Please lay out the mounting plate for a mobile robot's power gear. It stands on four rubber mounts, M4, spaced 168 along the robot and 226 across; take their centre as zero. Walls leave room from -99 to 100 along, and from -126 to 133 across.

It carries a DIN rail 238 long with fixing holes 226 apart. The modules on the rail are 90 deep, centred on it. It also carries two contactors, 42 across, each held by two M4 screws 56 apart. Together they weigh under 2 kg. Heavy cables must get down between modules and contactors.

Once the plate is in, nobody can reach beneath it, so every unit must come off from above. There is 15 mm of air below. We need 50 a year.

Under 2 kg on four mounts asks little, so a flat plate will do: aluminium 5052, 3 mm, laser cut. At 190 x 240 it stays 4 or more from every wall.

The rail only fits across the robot. I set it 43 forward of the centre, so its modules reach from 88 forward to 2 behind. The contactors stand in a row 50 behind the centre and begin at 29. That leaves a lane 27 wide for the cables.

To let units come off from above, the threads must stay with the plate. It has six 5.4 holes for M4 clinch nuts, pressed in from below: two for the rail and four for the contactors. The nuts' heads stand 2 proud underneath, well within the 15. Four plain 4.5 holes near the corners take the screws into the mounts.

CAD program (FreeCAD, mm):

```python
"""Power plate."""

import FreeCAD as App
import Part
from FreeCAD import Vector

SIDES = (-1, 1)
CLEAR = {3: 3.4, 4: 4.5, 5: 5.5, 6: 6.6, 8: 9}  # clearance holes, ISO 273
CLINCH = {4: 5.4, 5: 6.4, 6: 8.7}  # holes for clinch nuts
PLATE = 3
TRAY = (190, 240)
TRAY_HOLES = (168, 226)
DIN_X = -43
DIN_LENGTH = 238
CONTACTOR_X, CONTACTOR_Y, CONTACTOR_PITCH = 50, (-52, 52), 56


def grid(length, width, x=0, y=0):
    return [(x + i * length / 2, y + j * width / 2) for i in (-1, 1) for j in (-1, 1)]


def holes(points, d):
    """Cylinders for round holes through the plate."""
    return [Part.makeCylinder(d / 2, PLATE + 2, Vector(x, y, -1)) for x, y in points]


DIN_SCREWS = [(DIN_X, s * (DIN_LENGTH / 2 - 6)) for s in SIDES]
CONTACTOR_SCREWS = [(CONTACTOR_X, y + s * CONTACTOR_PITCH / 2) for y in CONTACTOR_Y for s in SIDES]


def tray(*patterns):
    length, width = TRAY
    plate = Part.makeBox(length, width, PLATE, Vector(-length / 2, -width / 2, 0))
    corners = [e for e in plate.Edges if e.BoundBox.ZLength > PLATE / 2]
    plate = plate.makeFillet(6, corners)
    cutters = holes(grid(*TRAY_HOLES), CLEAR[4])
    for points, d in patterns:
        cutters += holes(points, d)
    return plate.cut(cutters)


result = tray((DIN_SCREWS + CONTACTOR_SCREWS, CLINCH[4]))
Part.show(result)
```
